An electric actuator lifts the deck of a tracked mower, and pushes back with up to 2,000 N on a 30 mm square upright post. Something has to join that post to the chassis. The chassis offers the flat inner face of a 6 mm plate. The post's facing side is parallel to it, 32 mm away. The thrust is horizontal and parallel to the plate, in the post's middle plane, 137 mm above the post's foot. The joint is permanent, and works outdoors in wet and mud. The year's need is 600.

Because the thrust acts high on the post, it mainly twists the piece that joins post and plate. A closed section is the right answer to twist, and 30 mm square tube with 2 mm walls matches the post's width.

Set level with the post's foot, its axis lies 122 mm below the thrust. The twist is 2,000 N x 0.122 m = 244 N m, or about 78 MPa in shear. At the plate, 47 mm from the post's middle, bending adds 94 N m, or 50 MPa. Combined that is about 145 MPa. The thrust also shears the stub directly, by about 20 MPa, and in the upper wall this adds to the twist: 98 MPa of shear, which counts as about 170 MPa in tension. That is the worst spot, and S235 yields at 235 MPa, so it will do.

The stub is sawn square to 32 mm and welded all round at both ends. Those welds seal it, so a 4 mm hole in the middle of the underside vents it. It is powder-coated with the chassis.

CAD program (build123d, mm):

```python
"""Anchor stub."""

from build123d import *

THICK = 6
TUBE, TUBE_WALL, TUBE_CORNER = 30, 2, 1.5  # square tube, as the post's; its corner radius is so many walls
SIDE_Y = 490
LINK_Y = 437
X = (1, 0, 0)


def holes(points, diameter, plane=Plane.XY, depth=None):
    """Round holes square to the plane: through, or so deep under it."""
    with BuildSketch(plane, mode=Mode.PRIVATE) as sketch:
        with Locations(*points):
            Circle(diameter / 2)
    extrude(sketch.sketch, depth or 2000, dir=-plane.z_dir, both=not depth, mode=Mode.SUBTRACT)


def tube(length, height=TUBE, start=X, end=X, width=TUBE, wall=TUBE_WALL):
    """Square or oblong tube along x from 0, cut at both ends square to the given directions."""
    with BuildPart() as part:
        with BuildSketch(Plane.YZ.offset(-TUBE)):
            RectangleRounded(width, height, TUBE_CORNER * wall)
            RectangleRounded(width - 2 * wall, height - 2 * wall, (TUBE_CORNER - 1) * wall, mode=Mode.SUBTRACT)
        extrude(amount=length + 2 * TUBE)
        split(bisect_by=Plane((0, 0, 0), z_dir=start), keep=Keep.TOP)
        split(bisect_by=Plane((length, 0, 0), z_dir=end), keep=Keep.BOTTOM)
    return part.part


ANCHOR_STUB_L = SIDE_Y - THICK - LINK_Y - TUBE / 2
VENT = 4


def vented_tube(length, height=TUBE, **cuts):
    """Welding closes both its ends, so it has a vent underneath"""
    with BuildPart() as part:
        add(tube(length, height, **cuts))
        holes([(length / 2, 0)], VENT, Plane.XY, height)
    return part.part


result = vented_tube(ANCHOR_STUB_L)
```
